What holds the spare wheel on the tail of our toy jeep? That is yours to design, 30,000 times a year.

The tail board is 2.5 mm thick with a 1.9 mm hole. Datum is its outer face. The wheel's open rim must lie flat on that face. Its blind bore starts 4.2 mm out and is 7 mm deep: 2.05 mm wide at first, then 1.95 mm over the last 2.3 mm, where it is meant to grip.

The board is later slid down into the car, past the edge of a deck that leaves 4.7 mm free in front of it.

The child fits your part to the board first, lays the board on the table and pushes the wheel down with about 55 N. Later somebody will try to pull the wheel off again, and the part must not come out through the board. Indoor use, no tools, no glue.

The part must take a push from one side and a pull from the other, and a nail's shape does both. Its head lies on the inside of the board: it rests on the table while the wheel goes on, and bears on the wood when the wheel is pulled.

The shank is 2.0 mm, which is 0.05 mm over the wheel's grip and 0.1 mm over the board's hole, so it holds in both. It is 13.5 mm long under the head. That leaves it 0.2 mm short of the bore's floor, so the wheel stops on the board and not on the pin.

The head is 4.0 mm wide and 0.8 mm high. A pull of 55 N spreads over 9.4 mm², or about 6 MPa on the plywood.

It is headed and pointed from C10C wire in one blow, with no waste, and nickel plated. A 0.3 mm chamfer finds the bore.

CAD program (CadQuery, mm):

```python
"""Spare pin. Its head, on z = 0, lies inside the rear panel and takes the push when the spare wheel goes on"""

import cadquery as cq

PLY = 2.5
SHAFT_D = 2.0
LEAD_IN = 0.3
BOSS_Z = 4.2
BORE_DEPTH = 7.0
SPARE_HEAD_D, SPARE_HEAD_H = 4.0, 0.8
SPARE_PIN_L = PLY + BOSS_Z + BORE_DEPTH - 0.2  # the spare wheel stops with its rim on the panel
RIVET_EDGE = 0.2

result = (
    cq.Workplane("XY")
    .circle(SPARE_HEAD_D / 2)
    .extrude(SPARE_HEAD_H)
    .faces(">Z")
    .edges()
    .fillet(RIVET_EDGE)
    .union(cq.Workplane("XY").circle(SHAFT_D / 2).extrude(-SPARE_PIN_L))
    .faces("<Z")
    .edges()
    .chamfer(LEAD_IN)
)
```
